A survey drone's left tailplane carries an elevator that swings 25° up and down, driven at its root by a servo with a peak torque of 0.35 N m. Measured outboard from the aircraft's centre, it runs from Y 66 to 264, with pin hinges at Y 95, 168 and 241 whose leaves are 13 x 10 x 1 mm. At the hinge line the symmetrical tailplane is 13 mm thick at the root and 11 mm at the outer end; its trailing edge lies 47 and 44 mm behind. The fixed edge stands 1 mm ahead of the hinge line and leans away by 3° on both faces. A plastic drive cap is glued to the root; it is hollowed, and beside its socket it meets the root on about 160 mm². The servo's arm pushes the cap 32 mm behind the hinge line and 9.4 mm inboard of the root. Its socket, 8.4 mm deep, reaches from 9 to 27 mm behind the hinge line and narrows from 7.4 to 4 mm in height; its walls close in by 0.6° a side toward its bottom. Rain and frost are normal; 1,000 a year.

The elevator is light, thin and easily knocked, so it is one solid piece of moulded bead foam.

Both faces of the nose are bevelled by 14°, because the swing is equal each way. At the root, where the section is thickest, a square nose would touch the tailplane at about 21°; bevelled, it is free to about 33°.

The drive enters through a tongue that stands 7 mm out of the root and enters the cap's socket with room all round for glue, 0.1 mm at the mouth and 0.03 mm at the tongue's tip. It lies behind the hinge line, so the cap pushes it up and down and doesn't twist a round peg in soft foam. At full servo torque, the arm pushes with 0.35 / 0.032 = 11 N. That is too much for the tongue alone: 11 N x 9.4 mm on its section modulus of 76 mm³ is about 1.4 MPa at its root, which would tear light bead foam, and the push lies behind the tongue, so it twists it too. So the glue has to cover all of the root that the cap meets, as well as the tongue. Together they have a section modulus of about 320 mm³, which brings the bending down to 0.3 MPa; with the twist it is about 0.4 MPa. Bead foam of 30 g/l tears at about that, which leaves no reserve. So the elevator must be moulded at about 60 g/l, which bears about twice as much and adds 2 g. A glued sample has yet to be tried at full torque.

The three hinge pockets open to one face, each with a notch for the knuckle and a glue hole.

CAD program (CadQuery, mm):

```python
"""Left elevator, in the aircraft's coordinates: X aft from the wing's leading edge, Y to the right from the centre, Z up from the ground.

The hinge line lies at X 874, Z 86. Outboard is -Y here: the root lies at Y -66 and the outer end at Y -264.
"""

import math
import cadquery as cq

FOAM_DRAFT = 1.5
TAIL_ROOT_Y, TAIL_RIB_DEEP, TAIL_Z = 52, 10, 86
TAIL_EDGE = 3  # thickness of the trailing edge
# Y, leading edge X, trailing edge X, thickness
TAILPLANE = [(TAIL_ROOT_Y + TAIL_RIB_DEEP, 726, 921, 22), (170, 745, 920, 19), (287, 765, 918, 16),
             (311, 776, 917, 13), (321, 796, 916, 9), (325, 835, 914, 4)]
ELEVATOR_X, ELEVATOR_FROM, ELEVATOR_TO, ELEVATOR_HINGES = 874, 66, 264, (95, 168, 241)
ELEVATOR_BEVEL = 14
HINGE_GAP, LEAF, LEAF_WIDE = 1, 13, 10


def well(floor, size, depth=26):
    """A drafted pocket under a level floor, open downward."""
    lean = depth * math.tan(math.radians(FOAM_DRAFT))
    return (
        cq.Workplane("XY", origin=floor)
        .rect(*size)
        .workplane(offset=-depth)
        .rect(size[0] + 2 * lean, size[1] + 2 * lean)
        .loft(ruled=True)
    )


def eased(rows, count):
    """Rows at even steps, on curves that pass through the given ones and never overshoot them."""
    steps = [math.hypot(b[0] - a[0], max(abs(v - u) for u, v in zip(a[1:3], b[1:3]))) ** 0.7 for a, b in zip(rows, rows[1:])]
    rates = [[(v - u) / h for u, v in zip(a, b)] for a, b, h in zip(rows, rows[1:], steps)]
    slopes = [rates[0], *([2 * p * q / (p + q) if p * q > 0 else 0 for p, q in zip(a, b)] for a, b in zip(rates, rates[1:])), rates[-1]]
    out = []
    for i in range(count):
        s, k = i * sum(steps) / (count - 1), 0
        while k < len(steps) - 1 and s > steps[k]:
            s, k = s - steps[k], k + 1
        t, h = s / steps[k], steps[k]
        out.append(tuple((1 + 2 * t) * (1 - t) ** 2 * a + t * (1 - t) ** 2 * h * p + t * t * (3 - 2 * t) * b + t * t * (t - 1) * h * q
                         for a, b, p, q in zip(rows[k], rows[k + 1], slopes[k], slopes[k + 1])))
    return out


def foil_section(row):
    """A symmetric aerofoil across Y, with a blunt trailing edge."""
    y, lead, trail, thick = row
    points = []
    for k in range(-12, 13):
        t = 1 - math.cos(k * math.pi / 24)
        half = (5 * (thick - 0.3 * TAIL_EDGE) * (0.2969 * t ** 0.5 - 0.126 * t - 0.3516 * t ** 2 + 0.2843 * t ** 3 - 0.1036 * t ** 4)
                + TAIL_EDGE * t / 2)
        points.append(cq.Vector(lead + (trail - lead) * t, y, TAIL_Z + math.copysign(half, k)))
    return cq.Wire.assembleEdges([
        cq.Edge.makeSpline(points, parameters=list(range(25))),
        cq.Edge.makeLine(points[-1], points[0]),
    ])


tailplane = cq.Solid.makeLoft([foil_section(row) for row in eased(TAILPLANE, 16)])

# The surface's room, with its bevelled nose
bevel_x = HINGE_GAP + 30 * math.tan(math.radians(ELEVATOR_BEVEL))
blank = (
    cq.Workplane("XZ", origin=(ELEVATOR_X, ELEVATOR_FROM, TAIL_Z))
    .polyline([(HINGE_GAP, 0), (bevel_x, 30), (85, 30), (85, -30), (bevel_x, -30)])
    .close()
    .extrude(ELEVATOR_FROM - ELEVATOR_TO)
)

# The tongue at the root
tongue = (
    cq.Workplane("XZ", origin=(ELEVATOR_X, ELEVATOR_FROM + 1, TAIL_Z))
    .polyline([(9, -3.6), (27, -1.9), (27, 1.9), (9, 3.6)])
    .close()
    .extrude(8)
)

elevator = cq.Workplane(obj=tailplane).intersect(blank).union(tongue)

# A pocket for the leaf, a notch for the knuckle and a glue hole at each hinge
for y in ELEVATOR_HINGES:
    glue_hole = cq.Workplane("XY", origin=(ELEVATOR_X + 9, y - 0.1, TAIL_Z - 4)).circle(2.4 / 2).extrude(13)
    elevator = (
        elevator
        .cut(well((ELEVATOR_X, y, TAIL_Z + 0.5), (2 * LEAF + 1, LEAF_WIDE + 0.4)))
        .cut(well((ELEVATOR_X, y, TAIL_Z + 9), (4.4, 7), 10))
        .cut(glue_hole)
    )

# Drawn on the right, mirrored to the left
result = elevator.mirror("XZ")
```
